This box holds everything on mains voltage in a pallet dispenser, 150 a year. It hangs in a cabinet on four M6 bosses, 200 apart across and 370 in height. The room is 254 wide, 225 deep from the bosses' faces, and about 560 high.

Inside, on two 208 mm top-hat rails: a supply 110 wide, 125 high and, with its rail, 155 deep that wants 40 free above and 20 below, with three fuse holders; and a breaker, earth terminals and a small supply, all up to 90 high. Wiring ducts of 25 x 60 run between the rails and up one side. Allow 30 between terminals and duct.

The mains cord comes from below through an M20 gland. Up to nine cables leave at the top by a snap-in plate, cut-out 65 x 36. A separate vented lid closes the front with four M4 screws. Two M6 earth studs are needed. Indoor, dusty.

Rail and upright duct together are 233 wide, so the box is 242, which leaves room for a lid that laps over its sides. The supply's 155 sets the depth at 185. Two rails with a duct between and 30 mm at each terminal row lead to 430 in height, with about 70 free over the supply.

It is 1.5 mm galvanised DX51D, laser cut and bent into a tray. The zinc gives bare metal for earthing and saves a coat of paint. Roof and floor end in 20 mm rims that carry clinch nuts for the lid. The side walls cover the edges of roof and floor, so the corners need no welding.

The back has holes for the four bosses, the rails and two earth studs. The gland's hole is in the floor and the cable plate's cut-out in the roof, so each cable enters on the side it comes from. Vents are left to the lid's upright face, where dust does not fall in.

The part in build123d (millimetres):

```python
"""Power box. In the left cabinet: breaker, both supplies and the drives' fuses.

Seen from the front, x runs to the right along the rails, y up and z outward. The back wall's inner face is at z = 0, one sheet's thickness out from the bosses' faces.
"""

from build123d import *

SKIN_T = 3
M6_HOLE = 7
M4_HOLE = 4.5
M20_HOLE = 20.5  # for a cable gland
BAY = 425  # inner wall, from the middle
CROSS_Y = 480
CASE_W = 242
CASE_T = 1.5
CASE_RIM = 20
BOSS_L = 15
BOSS_U = 100
BOSS_IN = 30
CASE_Y = BAY + SKIN_T + BOSS_L + CASE_T
LID_SCREW_U = 90
LID_SCREW_IN = 12
LID_CLINCH_HOLE = 5.4
RAIL_U = -13
RAIL_SCREW_U = (-85, 85)
TRUNK = (25, 60)
TRUNK_PITCH = 13
TRUNK_SLOTS = [RAIL_U + k * TRUNK_PITCH for k in range(-7, 8)]
MODULE_H = 90
SUPPLY_H = 125
SLIM_W = 17.5
POWER_ROOM = 30
POWER_RAILS = [80, 80 - (SUPPLY_H + MODULE_H) / 2 - TRUNK[0] - 2 * POWER_ROOM]
FUSES = [(36 + k * SLIM_W, 3, SLIM_W, 70, 80) for k in range(3)]  # left lift, right lift, grippers
GLAND_U, ENTRY_W = TRUNK_SLOTS[1], CROSS_Y - CASE_Y  # the gland in the floor and the cable plate in the roof lie as far out as the cable holes in the cabinet's rear end, which are CROSS_Y from the dispenser's middle
ENTRY_CUT_H = 36
POWER = dict(side=1, high=430, deep=185, rails=POWER_RAILS, studs=[(u, -186, 180) for u in (-45, 25)],
             entry_u=FUSES[1][0], entry_cut=65, pitch=SLIM_W, holes=[[0, 4, 5], [8, 8, 8], [3, 3, 0]])
X = Vector(1, 0, 0)
Z = Vector(0, 0, 1)


def section(path, t):
    """The cross-section of a sheet that is bent along path. The metal lies to the left of the path."""
    points = [Vector(p) for p in path]
    lefts = [(b - a).normalized().rotate(Axis.Z, 90) for a, b in zip(points, points[1:])]
    turns = list(zip([lefts[0], *lefts], [*lefts, lefts[-1]]))
    others = [p + (a + b) * (t / (1 + a.dot(b))) for p, (a, b) in zip(points, turns)]
    with BuildSketch() as sketch:
        Polygon(*points, *reversed(others), align=None)
        for p, q, (a, b) in list(zip(points, others, turns))[1:-1]:
            outside, inside = (p, q) if a.cross(b).Z > 0 else (q, p)
            fillet(sketch.vertices().sort_by_distance(inside)[0], t)
            fillet(sketch.vertices().sort_by_distance(outside)[0], 2 * t)
    return sketch.sketch


def edge_flange(a, b, out, edge, width, t):
    """A square flange along the corner from a to b. It points along out; edge is the way from the sheet to the corner."""
    a, b = Vector(a), Vector(b)
    profile = Plane(a, x_dir=out, z_dir=out.cross(edge)) * section([(width, 0), (0, 0), (0, -2 * t - 1)], t)
    extrude(profile, amount=(b - a).length, dir=(b - a).normalized())


def cut_holes(plane, places, size, depth):
    """Cuts round holes of that diameter, or round-ended slots of that (width, height), square through the sheet at plane."""
    with BuildSketch(plane) as sketch:
        with Locations(*places):
            if isinstance(size, tuple):
                SlotOverall(max(size), min(size), rotation=90 * (size[1] > size[0]))
            else:
                Circle(size / 2)
    extrude(sketch.sketch, amount=depth, both=True, mode=Mode.SUBTRACT)


def rectangle(x0, y0, x1, y1):
    return [(x0, y0), (x1, y0), (x1, y1), (x0, y1)]


def at_y(y):
    """The level plane at the height y, with x to the right and z outward."""
    return Plane.XZ.offset(-y)


def case_bosses(case):
    return [(e * BOSS_U, s * (case["high"] / 2 - BOSS_IN)) for e in (-1, 1) for s in (-1, 1)]


def lid_screws(case):
    return [(e * LID_SCREW_U, s * (case["high"] / 2 - LID_SCREW_IN)) for e in (-1, 1) for s in (-1, 1)]


case = POWER

u, v, deep, t = CASE_W / 2, case["high"] / 2, case["deep"], CASE_T
with BuildPart() as box:
    extrude(Plane.YZ * section([(CASE_RIM - v, deep), (-v, deep), (-v, -t), (v, -t), (v, deep), (v - CASE_RIM, deep)], t), amount=u - 2 * t - 1, both=True)
    with BuildSketch():
        Rectangle(2 * u - 4 * t, 2 * v - 4 * t - 2)
    extrude(amount=-t)
    for s in (-1, 1):
        edge_flange((s * u, 2 * t + 1 - v, -t), (s * u, v - 2 * t - 1, -t), Z, X * s, deep + t, t)
        with BuildSketch(Plane.YZ.offset(s * (u - t / 2))):
            Polygon(*rectangle(-v, 3 * t, v, deep), align=None)
        extrude(amount=t / 2, both=True)
        with BuildSketch(at_y(s * (v - t / 2))):
            Polygon(*rectangle(t + 0.5 - u, 3 * t, u - t - 0.5, deep - 3 * t), align=None)
        extrude(amount=t / 2, both=True)
    cut_holes(Plane.XY, [*case_bosses(case), *[stud[:2] for stud in case["studs"]]], M6_HOLE, 2 * t)
    cut_holes(Plane.XY, [(RAIL_U + du, rail) for du in RAIL_SCREW_U for rail in case["rails"]], M4_HOLE, 2 * t)
    cut_holes(Plane.XY.offset(deep), lid_screws(case), LID_CLINCH_HOLE, 2 * t)
    cut_holes(at_y(-v), [(GLAND_U, ENTRY_W)], M20_HOLE, 2 * t)
    with BuildSketch(at_y(v)):
        with Locations((case["entry_u"], ENTRY_W)):
            RectangleRounded(case["entry_cut"], ENTRY_CUT_H, 3)
    extrude(amount=2 * t, both=True, mode=Mode.SUBTRACT)

result = box.part
```
